Sixteen touch keys of a kitchen machine sit behind smoked glass. Lamps on the key board must show as a lit frame round each key.

Requirements:
- Keys in a 4 × 4 grid, pitch 19 mm, centred on the part.
- A coil spring of 10 mm diameter stands on the board at each key and touches the glass; the part must not touch it.
- Board face to glass: 9 mm.
- The part passes through a square window of 79 mm in the foam tape behind the glass.
- The lamps stand on the board, along the lines between the keys.
- It is fixed to the board before the board is fitted.
- No load beyond its own weight; warm air from the electrics.
- 600 a year.

The light has to travel 9 mm from board to glass along the lines between the keys, so the part is a grid of clear walls. Polycarbonate carries light and stands the warmth. Sixteen equal pockets in one piece suit injection moulding.

The walls are 2.2 mm thick at the board. One degree of draft thins them to about 1.9 mm at the glass and lets the grid leave the mould. Each pocket is 16.8 mm square, which leaves 3.4 mm round a 10 mm spring.

Outside, the grid measures 78.2 mm at the board and 77.9 mm near the glass, and so has about 0.5 mm a side in the tape's window. Its walls end close under the glass, so little light spills over them into the pockets. Neighbouring frames share a clear wall, so a frame lit alone also lights the near sides of those beside it. It is glued to the board and needs no lugs.

The foot has a notch right across the wall over each lamp, midway along each side of each key, 40 in all. With a flat foot the part would stand on the lamps: on lamps 0.8 mm high its top would be 9.5 mm over the board, in a space of 9 mm. Each notch is 3 mm long and 1 mm high, for lamps of size 0603 (1.6 × 0.8 mm, up to 0.8 mm high) set along the wall, and so leaves 0.7 mm at each end of the lamp and 0.2 mm over it. The key board's designer is asked to set one such lamp at each of the 40 places. The notches are open to the pockets, so some light escapes there at the foot.

The part is 8.7 mm high, which leaves 0.3 mm under the glass. A height of 9 mm would leave nothing for glue and tolerances, so the board's screws could press it against the glass and strain the tape.

CAD program (CadQuery, mm):

```python
"""Light guide. Grid that leads the light of the key board's lamps to the glass, round each key."""

import cadquery as cq

TAPE_T = 1
KEY_PITCH = 19
KEY_ROWS = 4
KEY_GAP = 8
GLASS_PLAY = 0.3  # under the glass, for glue and tolerances
LAMP_NOTCH = (3, 1)  # length along the wall, and height; for lamps of size 0603
KEYS = [((i - (KEY_ROWS - 1) / 2) * KEY_PITCH, (j - (KEY_ROWS - 1) / 2) * KEY_PITCH) for j in range(KEY_ROWS) for i in range(KEY_ROWS)]

height = KEY_GAP + TAPE_T - GLASS_PLAY
outline = cq.Sketch().rect(KEY_ROWS * KEY_PITCH + 2.2, KEY_ROWS * KEY_PITCH + 2.2).vertices().fillet(3)
opening = cq.Sketch().rect(KEY_PITCH - 2.2, KEY_PITCH - 2.2).vertices().fillet(1)

# the walls get thinner towards the glass, so the openings widen
pocket = cq.Workplane("XY").placeSketch(opening).extrude(height, taper=-1).val()
part = (
    cq.Workplane("XY")
    .placeSketch(outline)
    .extrude(height, taper=1)
    .pushPoints(KEYS)
    .eachpoint(lambda loc: pocket.moved(loc), useLocalCoordinates=True, combine="cut")
)

# bars along each row and column of keys notch the foot midway along the keys' four sides
bar_length = KEY_ROWS * KEY_PITCH + 3
rows = cq.Workplane("XY").rarray(1, KEY_PITCH, 1, KEY_ROWS).rect(bar_length, LAMP_NOTCH[0]).extrude(LAMP_NOTCH[1])
columns = cq.Workplane("XY").rarray(KEY_PITCH, 1, KEY_ROWS, 1).rect(LAMP_NOTCH[0], bar_length).extrude(LAMP_NOTCH[1])

result = part.cut(rows).cut(columns)
```
